The front frame of our spraying drone is a cast tray, open at the bottom. Each front arm bolts to a slanted wall of it and, in lifting, pulls the lower rim of that wall outward. We need a part that closes the corner between that wall and the rest of the rim.

Datum: the aircraft's centre line (x = 0), y forward. The rim is flat and offers M4 threads at (100, 239.5), (135, 239.5), (181, 228), (174.7, 254.2), (162.2, 283.7), (148.1, 316.8) and (134.8, 348.1) mm. The last four follow the arm's wall. Behind the plate stand the tank, whose front is at y = 228 and reaches out to x = 132, and a landing leg, a 28 mm tube that passes the rim at about (169, 208.5); the plate must touch neither.

The pull is 2.4 kN in hover and up to 4.8 kN at full power, in the plane of the rim. The place is splashed with spray and washed daily. The same part must serve left and right. We need 60,000 a year.

The load lies in the plane of the rim, so a flat plate does the work and needs no ribs. Being flat, it also turns over for the other side.

At 60,000 a year a compound die pays: it pierces all the holes and blanks the outline in one stroke, which keeps the hole pattern true. The material is 2.5 mm 6061-T6, anodised against the spray.

Four screws along the arm's wall take up the 4.8 kN, and four pass it on to the rest of the rim. The three threads that the rim offers for these are not enough. They would bear 1.6 kN each if they shared it evenly, but the pull runs 53.5 mm from the middle of the three, and this twist of 257 Nm brings the screw at (100, 239.5) to 4.0 kN. On a 4 mm screw in 2.5 mm plate that is 400 MPa of bearing pressure, while 6061-T6 yields in bearing at about 390 MPa, and an M4 screw of A2-70 shears at about 3.7 kN. With these three alone the brace is too weak at full power. So the frame's designer is asked for an eighth M4 thread on each side, like the others, at (65, 239.5), and the plate reaches on to x = 57 with a hole for it. The pull then runs 45.4 mm from the middle of the four, a twist of 218 Nm, and the worst screw, the new one, bears 2.4 kN, or 240 MPa, which plate and screw both carry. The plate's inner edge runs straight from the arm's wall to this end, because a tail only 15 mm wide would bend at about 600 MPa, and 6061-T6 yields at about 275 MPa. The holes are 4.2 mm, a close fit, so that all the screws take load early.

The outline follows the threads and leaves at least 4.4 mm of metal outside each hole. It clears the landing leg by 0.9 mm, so nothing may be added there. Corners are rounded to 4 mm, which spares the die and the hands.

The part in CadQuery (millimetres):

```python
"""Front brace."""

import math
import cadquery as cq

FRONT_ARM = dict(at=(197, 318, 477), sweep=23, rise=5.8)
FORK_DEPTH = 45
FRONT_RIM = 435
SEAT_WALL = 8
BRACE_T = 2.5
BRACE_CORNER = 4
BRACE_HOLE = 4.2


def slope(angle):
    return math.tan(math.radians(angle))


def seat_corner(across, z, behind=0):
    """A corner of the frame's plan, on the outer face of the arm's wall at that height, or behind it (in front if negative)."""
    x, y, height = FRONT_ARM["at"]
    sweep, rise = math.radians(FRONT_ARM["sweep"]), math.radians(FRONT_ARM["rise"])
    along = (height - z) * slope(FRONT_ARM["rise"]) - (FORK_DEPTH + behind) / math.cos(rise)
    return (
        x + along * math.cos(sweep) + across * math.sin(sweep),
        y + along * math.sin(sweep) - across * math.cos(sweep),
    )


FRONT_BRACE_BOSSES = [(65, 239.5), (100, 239.5), (135, 239.5), (181, 228), seat_corner(-52, FRONT_RIM + 5, SEAT_WALL / 2)]  # the first bears the highest load
FRONT_BRACE_SCREWS = FRONT_BRACE_BOSSES + [seat_corner(across, FRONT_RIM + 5, SEAT_WALL / 2) for across in (50, 18, -18)]
FRONT_BRACE = [(57, 232), (164, 232), (178, 221.5), (193, 221.5), *[seat_corner(across, FRONT_RIM, -2.5) for across in (60, -60)], (122, 352), (57, 262)]

brace = (
    cq.Workplane("XY")
    .polyline(FRONT_BRACE)
    .close()
    .extrude(BRACE_T)
    .edges("|Z")
    .fillet(BRACE_CORNER)
)
holes = cq.Workplane("XY").pushPoints(FRONT_BRACE_SCREWS).circle(BRACE_HOLE / 2).extrude(BRACE_T)

result = brace.cut(holes)
```
